This piece closes the underside of a target drone's right outer wing, from 364 to 1,100 mm off the centre line. With x measured aft from the nose, the leading edge passes x 1,264 at 375 mm out, 1,498 at 700, 1,699 at 980 and 1,832 at the tip; the trailing edge is at x 2,080, and the section is symmetric and 7% thick. Inside, ribs at 364, 473, 580, 728, 865 and 1,001 mm out, a short one at 817 and two spars carry the wing's 500 N of lift. It must leave room for an elevon hinged at x 1,993 from 400 to 1,000 mm out, whose nose reaches 7.5 mm ahead of the hinge; a servo cover of 160 × 84 mm centred at x 1,761, 679 out; a bolt head 10.5 mm across at x 1,611, 420 out; and an 8 mm tube through the leading edge 817 out. It lives in sun and rain; 120 a year.

Ribs and spars take the lift, so this skin only has to hold its shape and pass air loads to them. Vacuum-formed ASA, 1.5 mm thick, does that. It stands sunlight, and at 120 a year a one-sided tool is cheap to own. The skin ends at the chord plane, where it meets the upper one, so nothing hooks under the tool; half of a 0.18 mm bond line is left there.

The rest is routed after forming:

- The elevon's bay is cut at x 1,987. The elevon's nose starts at 1,985.5, so the skin overlaps it by 1.5 mm and covers the gap.
- The cover's opening is 161 × 85 mm, which leaves 0.5 mm all round.
- A 12 mm hole passes the bolt's head.
- The tube leaves through the leading edge, so its opening is a notch there, 8.2 mm wide and about 14 deep.

Paint finishes it.

The model, in CadQuery:

```python
"""Right lower skin."""

import math
import cadquery as cq

HALF_SPAN = 1100
TRAIL_X = 2080
ROOT_Y = 364
WING_WALL = 1.5
LEAD_ROWS = [  # y, x of the leading edge
    (0, 880), (100, 930), (140, 970), (180, 1032), (233, 1112), (300, 1191), (375, 1264), (460, 1327), (700, 1498), (980, 1699),
    (1040, 1746), (1075, 1785), (HALF_SPAN, 1832)]
THICKNESS, TIP_ROUND = 0.07, 35  # symmetric section
WING_STATIONS = [ROOT_Y - 14, ROOT_Y + 4, ROOT_Y + 22, *range(ROOT_Y + 46, 950, 60), 950, 990, 1020, 1042, 1058, 1070, 1080, 1088, 1095, HALF_SPAN + 1]
BOND = 0.18
PITOT_Y = 817
PITOT_D = 8
HINGE_X = 1993
ELEVON_Y0 = 400
ELEVON_Y1 = 1000
SHROUD_X = HINGE_X - 6
PLY_MID = 6
SPAR_X = 1590
COVER_AT = (1761, 679)
COVER = (160, 84)
JOINER = 30
JOINER_BOLT_Y = 420
JOINER_X = SPAR_X + PLY_MID + JOINER / 2


def curve(rows, at):
    """The values at one station, on curves that pass through the rows and never overshoot them."""
    k = min(max(sum(r[0] <= at for r in rows) - 1, 0), len(rows) - 2)
    step = rows[k + 1][0] - rows[k][0]
    t, out = (at - rows[k][0]) / step, []
    for i in range(1, len(rows[0])):
        before, rate, after = ((rows[j + 1][i] - rows[j][i]) / (rows[j + 1][0] - rows[j][0]) for j in (max(k - 1, 0), k, min(k + 1, len(rows) - 2)))
        p, q = (2 * rate * r / (rate + r) if rate * r > 0 else 0 for r in (before, after))
        out.append((1 + 2 * t) * (1 - t) ** 2 * rows[k][i] + t * t * (3 - 2 * t) * rows[k + 1][i] + t * (1 - t) * step * ((1 - t) * p - t * q))
    return out


def lead_x(y):
    return curve(LEAD_ROWS, abs(y))[0]


def naca(f):
    """Half thickness of the symmetric four-digit section, as a share of the chord."""
    return 5 * THICKNESS * (0.2969 * math.sqrt(max(f, 0)) - 0.126 * f - 0.3516 * f**2 + 0.2843 * f**3 - 0.1036 * f**4)


def wing_room(x, y):
    """Height of the inside of the outer wing's skin."""
    lead, tip = lead_x(y) + 2, (max(abs(y) - HALF_SPAN + TIP_ROUND, 0) / TIP_ROUND) ** 2.5
    return (TRAIL_X - lead) * naca((x - lead) / (TRAIL_X - lead)) * (1 - 0.9 * tip) - 0.3 - 0.5 * tip


def normals(line):
    """The unit normal to the right of a line, at each of its points."""
    pairs = [(line[max(k - 1, 0)], line[min(k + 1, len(line) - 1)]) for k in range(len(line))]
    return [((b[1] - a[1]) / math.dist(a, b), (a[0] - b[0]) / math.dist(a, b)) for a, b in pairs]


def walled(line, beside, step, wall):
    """A section moved to its right by a wall's thickness; beside is the same section one step further along the loft."""
    depths = [wall * math.hypot(1, ((q[0] - p[0]) * u + (q[1] - p[1]) * v) / step) for p, q, (u, v) in zip(line, beside, normals(line))]
    return [(p[0] + u * d, p[1] + v * d) for p, d, (u, v) in zip(line, depths, normals(line))]


def wing_arch(y, depth=0, count=31):
    """The outer wing's upper section as (x, z), at a height over the inside of its skin; it runs on past the trailing edge."""
    line = lambda at: [(x, wing_room(x, at)) for x in (TRAIL_X + 4 - (TRAIL_X + 2 - lead_x(at)) * math.cos(math.pi / 2 * k / (count - 1)) for k in range(count))]
    return walled(line(y), line(y - 0.1), 0.1, -depth)


def footed(points, y, floor):
    """A closed wire of a curve and a floor under it."""
    return (
        cq.Workplane("XZ", origin=(0, y, 0))
        .spline(points, parameters=list(range(len(points))))
        .lineTo(points[-1][0], floor)
        .lineTo(points[0][0], floor)
        .close()
        .val()
    )


def block(low, high):
    return cq.Workplane("XY").box(*(b - a for a, b in zip(low, high)), centered=False).translate(low)


def wing_solid(depth, floor):
    return cq.Workplane(obj=cq.Solid.makeLoft([footed(wing_arch(y, depth), y, floor) for y in WING_STATIONS]))


def wing_skin():
    """The upper skin of the right outer wing, with the elevon's bay."""
    bay = block((SHROUD_X, ELEVON_Y0, -50), (2 * TRAIL_X, ELEVON_Y1, 50))
    return (
        wing_solid(WING_WALL, -8)
        .intersect(block((0, ROOT_Y + BOND, BOND / 2), (TRAIL_X, HALF_SPAN, 100)))
        .cut(wing_solid(0, -12))
        .cut(bay)
    )


def cover_block(grow):
    return (
        cq.Workplane("XY", origin=(*COVER_AT, 0))
        .rect(COVER[0] + 2 * grow, COVER[1] + 2 * grow)
        .extrude(50)
        .edges("|Z")
        .fillet(6 + grow)
    )


# opening for the servo's cover, hole for the wing's bolt, slot for the pitot tube
cover_opening = cover_block(0.5)
bolt_hole = cq.Workplane("XY", origin=(JOINER_X, JOINER_BOLT_Y, 0)).circle(6).extrude(50)
pitot_slot = cq.Workplane("XY", origin=(lead_x(PITOT_Y) - 3, PITOT_Y, 0)).slot2D(34, PITOT_D + 0.2).extrude(50)

result = wing_skin().cut(cover_opening).cut(bolt_hole).cut(pitot_slot).mirror("XY")
```
